Two of these plates, face to face, hold the twelve rollers of a wheelchair wheel. Measure from the wheel's axis and the plate's outer face. The rollers' 6 mm axles cross the wheel's mid-plane at height 31.2 mm and radius 86.5 mm, at 45 degrees to the wheel's axis. Seen from the mid-plane, each leans clockwise on its way down to this plate. The plate grips each axle 30.5 mm from its middle, in a 3.2 mm gap between roller parts. A 28.4 mm hub spigot passes the centre, with six M5 screws, one in line with an axle's crossing, on a 47.6 mm circle and six M4 on a 68 mm circle, half a pitch round. Each axle may push 434 N along itself and 1,400 N towards the hub. Floors get mopped. We need 80 a year.

A 3.2 mm gap allows 3 mm sheet with 0.1 mm of play each side. One plate with twelve fingers bent up at 45 degrees gives every axle a square seat without any welding.

Each finger bends along a straight line, 21 mm long, at 4.5 mm inside radius. A round notch of 4 mm radius beside it lets the bend end without tearing. The arms between fingers are narrow enough for the press brake's die.

Each arm is weakest across its neck, 14.7 × 3 mm, from the notch to the arm's far edge. The axle's push acts 25.2 mm from there: 434 N × 25.2 mm over 22 mm³ is about 500 MPa. The inward load, all on one eye, adds 1,400 N × 5.4 mm over 22 mm³, about 345 MPa, and in the sheet's own plane 1,400 N × 18.2 mm over 108 mm³, about 235 MPa. That makes up to 1,080 MPa. The eye lies outside the root, so some twist comes on top: about 220 MPa of shear, greatest at the middle of the neck's width, where the in-plane bending is nil. Stainless 420, hardened between plates and tempered at about 200 °C, yields near 1,300 MPa, so it keeps its shape under that, with little to spare, and stands mopping. Left soft, it would bend.

Bending scatters more than the axles allow, so the 6.1 mm eyes are drilled and reamed in a jig after bending, before hardening. The 28.6 mm centre hole and both screw circles are laser-cut.

The model, in build123d:

```python
"""Star plate B."""

import math
from collections import namedtuple
from build123d import *

ROLLERS = 12
ROLLER_ANGLE = 45
ROLLER_PITCH_R = 86.5  # wheel's axis to the middle of a roller
FINGER_AT = 30.5
FINGER_HOLE = 6.1
STAR_T, STAR_BEND_R = 3, 4.5
FINGER_ROOT, FINGER_KNEE, FINGER_EYE, FINGER_R = 58, 79, 9, 8
RELIEF_R, RELIEF_SWEEP = 4, 200  # a round notch beside each bend
STAR_ELBOW = (59, 30)  # each arm of the star is as wide as the press brake's die leaves room for
WHEEL_BORE, HUB_CIRCLE_R, TIE_CIRCLE_R = 28.6, 23.8, 34  # 1 1/8 inch bore, 1 7/8 inch bolt circle
SIN45 = math.sin(math.radians(ROLLER_ANGLE))
STAR_BEND_AT = (FINGER_AT - STAR_BEND_R - STAR_T / 2 - FINGER_EYE) * SIN45
LEAD_IN = 0.4  # chamfer at the mouth of each reamed or bored hole
CLEAR = {3: 3.4, 4: 4.5, 5: 5.5, 6: 6.6, 8: 8.5, 10: 10.5}
ON = (Align.CENTER, Align.CENTER, Align.MIN)
X, Y, Z = Vector(1, 0, 0), Vector(0, 1, 0), Vector(0, 0, 1)
Drilled = namedtuple("Drilled", "at along d depth tap tap_depth pitch ream", defaults=(0, 0, 0, False))


def polar(r, degrees):
    return r * math.cos(math.radians(degrees)), r * math.sin(math.radians(degrees))


def facing(at, z_dir, x_dir=None):
    """A place at a point, with its z along z_dir."""
    z_dir = Vector(z_dir).normalized()
    return Plane(at, x_dir=x_dir or (X if abs(z_dir.X) < 0.5 else Y), z_dir=z_dir).location


def drill(holes):
    """Cuts these holes in the part that is being built."""
    for hole in holes:
        with Locations(facing(hole.at, hole.along)):
            Cylinder(hole.d / 2, hole.depth, align=ON, mode=Mode.SUBTRACT)
            if hole.tap:
                Cylinder(hole.tap / 2, hole.tap_depth, align=ON, mode=Mode.SUBTRACT)
            if hole.ream:
                Cone(hole.d / 2 + LEAD_IN, hole.d / 2 - LEAD_IN, 2 * LEAD_IN, align=ON, mode=Mode.SUBTRACT)


FINGER_PLANE = Plane((0, STAR_BEND_AT + (STAR_BEND_R + STAR_T) * SIN45, (STAR_BEND_R + STAR_T) * (1 - SIN45)), x_dir=X, z_dir=(0, -1, 1))


def star_web():
    """The flat middle of a star plate, up to the twelve bends."""
    notch = [Vector(FINGER_ROOT - RELIEF_R, STAR_BEND_AT) + polar(RELIEF_R, -RELIEF_SWEEP * share) for share in (0, 0.5, 1)]
    corners = [(FINGER_KNEE, STAR_BEND_AT), *notch, STAR_ELBOW]
    with BuildSketch() as web:
        with BuildLine():
            for k in range(ROLLERS):
                knee, root, floor, foot, elbow = (Vector(corner).rotate(Axis.Z, k * 360 / ROLLERS) for corner in corners)
                Line(knee, root)
                ThreePointArc(root, floor, foot)
                FilletPolyline(foot, elbow, knee.rotate(Axis.Z, 360 / ROLLERS), radius=FINGER_R)
        make_face()
        Circle(WHEEL_BORE / 2, mode=Mode.SUBTRACT)
        with PolarLocations(HUB_CIRCLE_R, 6):
            Circle(CLEAR[5] / 2, mode=Mode.SUBTRACT)
        with PolarLocations(TIE_CIRCLE_R, 6, start_angle=30):
            Circle(CLEAR[4] / 2, mode=Mode.SUBTRACT)
    return web.face()


def star_finger():
    """A finger beyond its bend, laid flat."""
    reach, step = math.hypot(ROLLER_PITCH_R - FINGER_ROOT, FINGER_EYE), FINGER_EYE - FINGER_R
    root, knee = Vector(FINGER_ROOT, 0), Vector(FINGER_KNEE, 0)
    edge = root + polar(math.sqrt(reach**2 - FINGER_R**2), math.degrees(math.asin(FINGER_EYE / reach) + math.asin(FINGER_R / reach)))
    with BuildSketch() as finger:
        with BuildLine():
            Polyline(edge, root, knee)
            RadiusArc(knee, knee + (step, step), step)
            Line(knee + (step, step), (ROLLER_PITCH_R, step))
            ThreePointArc((ROLLER_PITCH_R, step), (ROLLER_PITCH_R + FINGER_R, FINGER_EYE), edge)
        make_face()
    return finger.face()


def star_holes(hand):
    middle = FINGER_PLANE.from_local_coords((ROLLER_PITCH_R, FINGER_EYE, 0))
    flip = lambda p, k: Vector(p.X, hand * p.Y, p.Z).rotate(Axis.Z, k * 360 / ROLLERS)
    return [Drilled(flip(middle, k), flip(FINGER_PLANE.z_dir, k), FINGER_HOLE, STAR_T, ream=True) for k in range(ROLLERS)]


hand = -1

with BuildPart() as finger:
    with BuildSketch(Plane.XZ.offset(-STAR_BEND_AT)):
        with Locations((FINGER_ROOT, 0)):
            Rectangle(FINGER_KNEE - FINGER_ROOT, STAR_T, align=(Align.MIN, Align.MIN))
    revolve(axis=Axis((0, STAR_BEND_AT, STAR_T + STAR_BEND_R), X), revolution_arc=ROLLER_ANGLE)
    extrude(FINGER_PLANE * star_finger(), STAR_T, dir=FINGER_PLANE.z_dir)
with BuildPart() as plate:
    extrude(star_web(), STAR_T, dir=Z)
    with PolarLocations(0, ROLLERS):
        add(finger.part)
    if hand < 0:
        mirror(about=Plane.XZ, mode=Mode.REPLACE)
    drill(star_holes(hand))

result = plate.part
```
